A bushing is bolted to the flat wall of an oil-filled transformer tank, and we need the ring that seals it there.

Take the floor of the bushing's recess as zero. The recess is 65 mm across and 4.8 mm deep. A round pilot, 44.5 mm across, rises from its middle and passes through a 47.6 mm hole in the wall. The pilot may sit up to 1.6 mm off the hole's centre. Hard stops meet the wall at 4.8 mm. Three nuts, each pulling at least 2.3 kN, close the joint.

The ring must stay on the pilot by itself while the bushing is offered up sideways. Squeeze it 20 to 30%, and fill at most 90% of the recess. Oil reaches 105 °C; tests cycle from -40 to 135 °C and apply 2 bar. It is renewed at every bushing change. First fitting alone takes 50,000 a year.

Nitrile suits transformer oil and is cheap enough to renew each time. The test cycle comes close to its limit when cold and goes past its usual limit when hot, so a leak test after cycling must confirm it.

The section is a plain rectangle. Rings can then be cut on a lathe from extruded, cured tube, with no mould flash on the sealing faces.

- **Thickness 6.4 mm:** closing to 4.8 mm squeezes it 25%.
- **Bore 43.2 mm:** 1.3 mm under the pilot, so the ring grips it and stays put.
- **Outside 57.2 mm:** the ring's 7,070 mm³ fills about 83% of the 8,460 mm³ around the pilot, which leaves room to bulge.

From the hole's edge to the ring's outer edge is 4.8 mm when centred, and 3.2 mm with the pilot fully to one side. The wall is therefore covered all round.

CAD program (build123d, mm):

```python
"""Tank gasket."""

from build123d import *

GASKET_D = 57.2
GASKET_BORE, GASKET_T = 43.2, 6.4  # free sizes: the pilot stretches it, the tank wall squeezes it into its seat

with BuildPart() as gasket:
    with BuildSketch():
        Circle(GASKET_D / 2)
        Circle(GASKET_BORE / 2, mode=Mode.SUBTRACT)
    extrude(amount=GASKET_T)

result = gasket.part
```
